Lower plate of a loader's lift arm; it makes the arm a closed box. One per machine, 40 a year.
- Datum: arm pivot; u forward, v up, arm lowered.
- Arm sides: 12 mm plates, inner faces 280 mm apart, which may be slotted. Their lower edge runs from (235, −21) by (591, 26) and (658, 4) to (979, −264).
- Upper plate: outer face from (672, 170) down to (1062, −234), 10 mm thick.
- Cross tube, 65 mm, at (1062, −280).
- A 92 mm cylinder lies inside the arm, its axis from (118, 130) to (500, −20); the barrel ends 45 mm short of the second point.
- Two 13 mm hoses run at v = 140 from u = 230 to 610.
- Twist when a bucket corner catches: 4.4 kN m.
- Mud collects inside.

The plate has to pass over the cylinder and under the hoses, then follow the arm's nose down. One 10 mm S235 sheet with a single 21° bend does both.

The rear leg starts at (400, 112), 40 mm clear of the barrel and 12 mm below the hoses. Carried on 50 mm further back at the same slope, it would touch them. The front leg runs parallel to the sides' lower edge, 8 mm inside it, which leaves a corner for the weld. It ends 8 mm short of the cross tube.

Twist is worst at the front, where the box is only about 58 mm deep between plate middles: 4.4 kN m ÷ (2 × 292 × 58 mm²) = 130 N/mm, or 13 MPa. Mild steel is enough.

Three 30 mm tabs on each edge enter slots in the sides and set the plate without a jig. They stop 2 mm below the outer faces, so a weld can fill the slot.

CAD program (CadQuery, mm):

```python
"""Bottom web."""

from math import atan2, cos, degrees, radians, sin
import cadquery as cq


def toward(start, length, angle):
    return start[0] + length * cos(radians(angle)), start[1] + length * sin(radians(angle))


PLATE = 12
BELLY_R = 15
ARM_HALF = 152
WEB_T = 10

ARM_IN = ARM_HALF - PLATE
BOTTOM_WEB, BOTTOM_TABS = [(400, 112), (640, 30), (1015, -283)], [(110,), (70, 300)]
WEB_TAB = 30


def folded(line, t, r, half):
    """A sheet that lies to the left of a line, folded down with inside radius r at its middle corner."""
    start, bend, end = line
    first = degrees(atan2(bend[1] - start[1], bend[0] - start[0]))
    last = degrees(atan2(end[1] - bend[1], end[0] - bend[0]))
    outer_bend = toward(bend, t / cos(radians(last - first) / 2), (first + last) / 2 + 90)
    back = [toward(start, t, first + 90), outer_bend, toward(end, t, last + 90)]
    return (
        cq.Workplane("YZ")
        .polyline([*line, *reversed(back)])
        .close()
        .extrude(half, both=True)
        .edges(cq.selectors.NearestToPointSelector((0, *bend)))
        .fillet(r)
        .edges(cq.selectors.NearestToPointSelector((0, *outer_bend)))
        .fillet(r + t)
    )


def web_tabs(a, b, distances, half):
    """Tabs that locate a web in the arm's sides, by their distance along a leg from a to b."""
    leg = cq.Plane(origin=(0, *a), xDir=(0, b[0] - a[0], b[1] - a[1]), normal=(1, 0, 0))
    return (
        cq.Workplane(leg)
        .pushPoints([(distance, WEB_T / 2) for distance in distances])
        .rect(WEB_TAB, WEB_T)
        .extrude(half, both=True)
    )


result = folded(BOTTOM_WEB, WEB_T, BELLY_R, ARM_IN)
for a, b, distances in zip(BOTTOM_WEB, BOTTOM_WEB[1:], BOTTOM_TABS):
    result = result.union(web_tabs(a, b, distances, ARM_HALF - 2))
```
